This is the lower half of a servo motor's terminal box, for IP54 and about 91 °C. Its origin is its middle, on the face that presses a 1.5 mm gasket; y points rearwards. The gasket, 45 x 84 mm and centred at y = -8, lies on the motor's flat top and should be squeezed to 1.2 mm by four M4 screws at (±14, -27) and (±14, 26). Leads rise through a 20 mm hole at (0, 18); an earthing face 20 mm across at (8, -5) must stay reachable. Inside go a terminal block, 20 x 66 mm, on two M4 screws 54 mm apart, a board of 36 x 56 mm on four M3 screws at 28 x 48 mm, and an M4 earth screw. M25 and M20 cable glands enter from behind. A lid closes it with four M5 screws. Width is limited to 130 mm; 2,000 a year.

Thin walls, many bosses and 2,000 a year point to die casting in A380, with drilling and tapping from above and behind.

The joint slopes by 20°. The rear wall rises to 64 mm, enough for the M25 gland, while the front wall is only 19 mm high and leaves the board and terminals open to tools. A level joint at gland height would bury them.

The box is 115 x 122 mm with 3.5 mm walls; the rear wall is at least 5 mm thick at the gland threads. Rails and round stops under the foot stand 1.2 mm proud and set the gasket's squeeze. Bosses end level at 16 mm, so block, board and earth lug clear the floor screws. Stops round the lid's screws carry the lid and locate it. A hole in the floor opens the earthing face.

The model, in FreeCAD:

```python
"""Box base."""

import math

import FreeCAD as App
import Part
from FreeCAD import Vector

DRAFT = 1
CLEAR = {3: 3.4, 4: 4.5, 5: 5.5, 6: 6.6}  # ISO 273 medium
PITCH = {3: 0.5, 4: 0.7, 5: 0.8, 6: 1}
EARTH_LAND_D = 20
LEAD_HOLE_D, LEAD_HOLE_AT = 20, 290
BOX_AT, BOX_W, BOX_L, BOX_WALL, BOX_CORNER = 272, 115, 122, 3.5, 5
GASKET_GAP = 1.2
BOX_FLOOR, JOINT_Z, JOINT_SLOPE, LID_TOP = 4.5, 41.5, 20, 75
FOOT_W, FOOT_R, FOOT_Y = 84, 6, -8
RAIL_W = 18
LID_SCREW_X, LID_SCREW_Y, RECESS_R, RECESS_WALL = 51.5, 55, 6, 2.5
EARS = (11.5, 47.5)
ROOM_DRAFT, GLAND_SEAT_W = 1.5, 4
STOP_D = 8
STOP_H = 3.3
STOP_DRAFT = 3
FOOT_SCREWS = [(x, y) for y in (-27, 26) for x in (-14, 14)]
LEAD_HOLE_Y = LEAD_HOLE_AT - BOX_AT
GLANDS, GLAND_Z, GLAND_SEAT_Y, GLAND_PAD_T, GLAND_PAD_H = {25: -22, 20: 22}, 32, 60, 5, 17  # thread (EN 60423) and its x
BOSS_TOP, BOSS_D, BOSS_THREAD_L, EARTH_THREAD_L, ROOT_R = 16, {3: 6, 4: 8}, 7.5, 8.5, 0.8
BLOCK_XY = (-33, 6)
BLOCK_HOLES = [(0, -27), (0, 27)]
EARTH_XY = (33, 5)
EARTH_LAND_XY = (8, -5)
BOARD_XY = (10, -27)
BOARD_HOLES = [(x, y) for y in (-24, 24) for x in (-14, 14)]
BLOCK_SCREWS = [(BLOCK_XY[0] + x, BLOCK_XY[1] + y) for x, y in BLOCK_HOLES]
BOARD_SCREWS = [(BOARD_XY[0] + y, BOARD_XY[1] - x) for x, y in BOARD_HOLES]  # the board lies across the box
LID_SCREWS = [(x, y) for y in (-LID_SCREW_Y, LID_SCREW_Y) for x in (-LID_SCREW_X, LID_SCREW_X)]
DOWN = Vector(0, 0, -1)


def slope(degrees):
    return math.tan(math.radians(degrees))


def tapped(size, length):
    """A blind hole from z = 0 down, with the drill's point and, at its mouth, a thread."""
    d, depth = size - PITCH[size], length + 3 * PITCH[size]
    outline = [(0, 0), (size, 0), (size, -length), (d, -length), (d, -depth), (0, -depth - d / 2 * slope(20)), (0, 0)]
    profile = Part.Face(Part.makePolygon([Vector(w / 2, 0, z) for w, z in outline]))
    return profile.revolve(Vector(0, 0, 0), Vector(0, 0, 1), 360)


def joint_plane(rise=0):
    """The sloping face of the base, or a plane that lies so much higher."""
    return App.Placement(Vector(0, 0, JOINT_Z + rise), App.Rotation(Vector(1, 0, 0), JOINT_SLOPE))


STRETCH = 1 / math.cos(math.radians(JOINT_SLOPE))  # lengths along the joint against lengths in plan


def rounded_polygon(corners):
    """A closed wire through right-angled corners, given as (x, y, radius)."""
    points = [Vector(x, y, 0) for x, y, _ in corners]
    bends = []
    for i, (_, _, radius) in enumerate(corners):
        corner = points[i]
        back = (points[i - 1] - corner).normalize()
        ahead = (points[(i + 1) % len(points)] - corner).normalize()
        middle = corner + (back + ahead) * (radius * (1 - math.sqrt(0.5)))
        bends.append((corner + back * radius, middle, corner + ahead * radius))
    edges = []
    for i, (start, middle, end) in enumerate(bends):
        if corners[i][2] > 0:
            edges.append(Part.Arc(start, middle, end).toShape())
        edges.append(Part.LineSegment(end, bends[(i + 1) % len(bends)][0]).toShape())
    return Part.Wire(edges)


def rounded_rectangle(width, length, radius, x=0, y=0):
    u, v = width / 2, length / 2
    return rounded_polygon([(x + a, y + b, radius) for a, b in ((u, v), (-u, v), (-u, -v), (u, -v))])


def box_outline(inset=0):
    return rounded_rectangle(BOX_W - 2 * inset, (BOX_L - 2 * inset) * STRETCH, BOX_CORNER)


def stepped_corners(inset, step, radii):
    """An outline that steps in round the four screws, as (x, y, radius) on the joint."""
    x, y = BOX_W / 2 - inset, (BOX_L / 2 - inset) * STRETCH
    u, v = LID_SCREW_X - step, (LID_SCREW_Y - step) * STRETCH
    quarter = [(x, v, radii[0]), (u, v, radii[1]), (u, y, radii[0])]
    half = quarter + [(-a, b, r) for a, b, r in quarter[::-1]]
    return half + [(-a, -b, r) for a, b, r in half]


def room_corners(inset=0):
    return stepped_corners(BOX_WALL + inset, RECESS_R + RECESS_WALL + inset, (2, 8))


def room_outline(inset=0):
    return rounded_polygon(room_corners(inset))


def edges_at(shape, z):
    """The edges that lie at a level."""
    return [e for e in shape.Edges if all(abs(v.Z - z) < 1e-3 for v in e.Vertexes)]


def new_edges(shape, tool):
    """The edges along which a tool has cut the faces of a shape."""
    own = Part.Compound(tool.Edges)
    found = []
    for e in shape.Edges:
        if all(tool.distToShape(v)[0] < 1e-3 for v in e.Vertexes):
            middle = Part.Vertex(e.valueAt((e.FirstParameter + e.LastParameter) / 2))
            if own.distToShape(middle)[0] > 1e-3:
                found.append(e)
    return found


def drafted(outline, draft, level):
    """From the joint down to a level, leaning in by the draft."""
    reach = LID_TOP
    upper, lower = outline(), outline(reach * slope(draft))
    upper.Placement = joint_plane()
    lower.Placement = joint_plane(-reach)
    solid = Part.makeLoft([upper, lower], True, True)
    solid = solid.common(Part.makeBox(2 * BOX_W, 2 * BOX_L, 2 * LID_TOP, Vector(-BOX_W, -BOX_L, level)))
    return solid.makeFillet(1.2, edges_at(solid, level))


def tapered(outline, z, height, taper):
    """From an outline at z up or down by a height, narrowing by the taper."""
    near, far = outline(0), outline(abs(height) * slope(taper))
    near.translate(Vector(0, 0, z))
    far.translate(Vector(0, 0, z + height))
    return Part.makeLoft([near, far], True, True)


def square(width, radius, x, y):
    """The outline of a rounded square, as a function of its inset."""
    def outline(inset):
        return rounded_rectangle(width - 2 * inset, width - 2 * inset, radius - inset, x, y)
    return outline


def rail_outline(inset):
    inner, outer = FOOT_W / 2 - RAIL_W + inset, FOOT_W / 2 - inset
    front, rear = FOOT_Y - outer, FOOT_Y + outer
    radius = FOOT_R - inset
    return rounded_polygon([(outer, rear, radius), (inner, rear, 0), (inner, front, 0), (outer, front, radius)])


def corner_recesses(levels):
    """The four open corners, from the front and rear levels down."""
    recesses = []
    for x, y in LID_SCREWS:
        outline = square(4 * RECESS_R, RECESS_R - 1, x * (1 + RECESS_R / LID_SCREW_X), y * (1 + RECESS_R / LID_SCREW_Y))
        recesses.append(tapered(outline, levels[y > 0], -50, -DRAFT))
    return recesses


def stop_top(y):
    """The level face on which the lid bears at a screw."""
    return JOINT_Z + y * slope(JOINT_SLOPE) + STOP_H


def ear_stops():
    bottom_r = STOP_D / 2 + 2 * STOP_H * slope(STOP_DRAFT)
    return [Part.makeCone(bottom_r, STOP_D / 2, 2 * STOP_H, Vector(x, y, stop_top(y) - 2 * STOP_H)) for x, y in LID_SCREWS]


def box_base_body():
    body = drafted(box_outline, DRAFT, BOX_FLOOR)
    for recess in corner_recesses(EARS):
        body = body.cut(recess)
    body = body.fuse(tapered(square(FOOT_W, FOOT_R, 0, FOOT_Y), 0, BOX_FLOOR + 1, -5))
    reach = FOOT_W / 2 + 1
    foot_edges = [
        e for e in edges_at(body, BOX_FLOOR)
        if abs(e.CenterOfMass.x) < reach and abs(e.CenterOfMass.y - FOOT_Y) < reach
    ]
    body = body.makeFillet(1, foot_edges)
    # two rails and four stops bear on the housing
    rail = tapered(rail_outline, 0, -GASKET_GAP, 5)
    feet = [rail, rail.mirror(Vector(0, 0, 0), Vector(1, 0, 0))]
    for x, y in FOOT_SCREWS:
        feet.append(Part.makeCone(STOP_D / 2, STOP_D / 2 - GASKET_GAP * slope(5), GASKET_GAP, Vector(x, y, 0), DOWN))
    for piece in feet + ear_stops():
        body = body.fuse(piece)
    return body


BOSSES = [*[(3, BOSS_THREAD_L, xy) for xy in BOARD_SCREWS], *[(4, BOSS_THREAD_L, xy) for xy in BLOCK_SCREWS], (4, EARTH_THREAD_L, EARTH_XY)]


def box_base_room():
    room = drafted(room_outline, ROOM_DRAFT, BOX_FLOOR + BOX_WALL)
    room = room.fuse(tapered(square(FOOT_W - 2 * BOX_WALL, 3, 0, FOOT_Y), BOX_WALL, BOX_FLOOR + 1, -5))
    room = room.makeFillet(1.2, edges_at(room, BOX_WALL))
    # the rear wall is thicker where the glands screw in
    inner, top = GLAND_SEAT_Y - GLAND_PAD_T, GLAND_Z + GLAND_PAD_H
    outline = [(inner - top * slope(ROOM_DRAFT), 0), (BOX_L / 2, 0), (BOX_L / 2, top + 10), (inner, top)]
    profile = Part.makePolygon([Vector(-BOX_W / 2, y, z) for y, z in outline + outline[:1]])
    pad = Part.Face(profile).extrude(Vector(BOX_W, 0, 0))
    room = room.cut(pad)
    room = room.makeFillet(ROOT_R, new_edges(room, pad))
    for size, _, (x, y) in BOSSES:
        boss = Part.makeCone(BOSS_D[size] / 2 + BOSS_TOP * slope(ROOM_DRAFT), BOSS_D[size] / 2, BOSS_TOP, Vector(x, y, 0))
        room = room.cut(boss)
        room = room.makeFillet(ROOT_R, new_edges(room, boss))
    return room


part = box_base_body().cut(box_base_room())
holes = [
    Part.makeCylinder(LEAD_HOLE_D / 2, BOX_WALL, Vector(0, LEAD_HOLE_Y, 0)),
    Part.makeCylinder(EARTH_LAND_D / 2, BOX_WALL, Vector(*EARTH_LAND_XY, 0)),
]
for x, y in FOOT_SCREWS:
    holes.append(Part.makeCylinder(CLEAR[4] / 2, BOX_WALL + GASKET_GAP, Vector(x, y, BOX_WALL), DOWN))
for size, length, xy in BOSSES:
    holes.append(tapped(size, length).translated(Vector(*xy, BOSS_TOP)))
for x, y in LID_SCREWS:
    holes.append(Part.makeCylinder(5 / 2, stop_top(y) - EARS[y > 0], Vector(x, y, stop_top(y)), DOWN))
for size, x in GLANDS.items():
    mouth = Vector(x, GLAND_SEAT_Y + 2, GLAND_Z)
    holes.append(Part.makeCylinder(size / 2, GLAND_PAD_T + 5, mouth, Vector(0, -1, 0)))
    holes.append(Part.makeCylinder(size / 2 + GLAND_SEAT_W, 2, mouth, Vector(0, -1, 0)))
for hole in holes:
    part = part.cut(hole)

result = part
Part.show(result)
```
